A battery tray hangs 164.92 mm under a drone's frame plate, measured from the tray's top to the plate's underside, and four of these parts hold it there, one near each corner. M5 x 12 screws come in from both ends, each through 3.04 mm of plate. In a hard landing each part pulls with up to 170 N, and when the craft lies on its side the packs push it sideways with about 50 N. Leads run past on one side, 7.7 mm from its axis. It sits inside a hull where some damp is likely, and 96 are made a year.

A pull of 170 N is nothing to an M5 screw; the sideways push sets the diameter. Held square at both ends, the post bends by 50 N x 82.5 mm = 4.1 N m. At 11.11 mm diameter, counting the threaded hole, that gives 32 MPa. The radius of 5.6 mm stays clear of the leads.

It is turned from round 6061 bar that is already at size, so the lathe only faces it to length, breaks the edges by 0.5 mm and cuts the threads. The length matters most, because four equal posts keep the tray flat.

Each end has a blind M5 thread 11 mm deep. The screw reaches 9 mm into it, so it clamps before it bottoms. Drilling right through would mean a hole 165 mm deep for no gain.

The part in CadQuery (millimetres):

```python
"""Tray post. A round post with a blind M5 thread in each end."""

import cadquery as cq

PITCH = {2.5: 0.45, 3: 0.5, 4: 0.7, 5: 0.8, 6: 1}
FRAME_GAP = 54
SHEET_T = 3.04
FRAME_BOTTOM = -FRAME_GAP / 2 - SHEET_T
HULL_WALL = 3
HULL_FLOOR = -215
KEEL_H = 14
TRAY_Z = HULL_FLOOR + HULL_WALL + KEEL_H
TRAY_TOP = TRAY_Z + SHEET_T
TRAY_POST_D = 11.112
TRAY_POST_L, TRAY_POST_THREAD = FRAME_BOTTOM - TRAY_TOP, 11


def tapped(body, face, d, depth):
    """A blind thread, with its core hole 1.5 pitches deeper."""
    return (
        body.faces(face).workplane().hole(d, depth)
        .faces(face).workplane().hole(d - PITCH[d], depth + 1.5 * PITCH[d])
    )


post = (
    cq.Workplane("XY")
    .circle(TRAY_POST_D / 2)
    .extrude(TRAY_POST_L)
    .edges("%CIRCLE")
    .chamfer(0.5)
)
for end in (">Z", "<Z"):
    post = tapped(post, end, 5, TRAY_POST_THREAD)

result = post
```
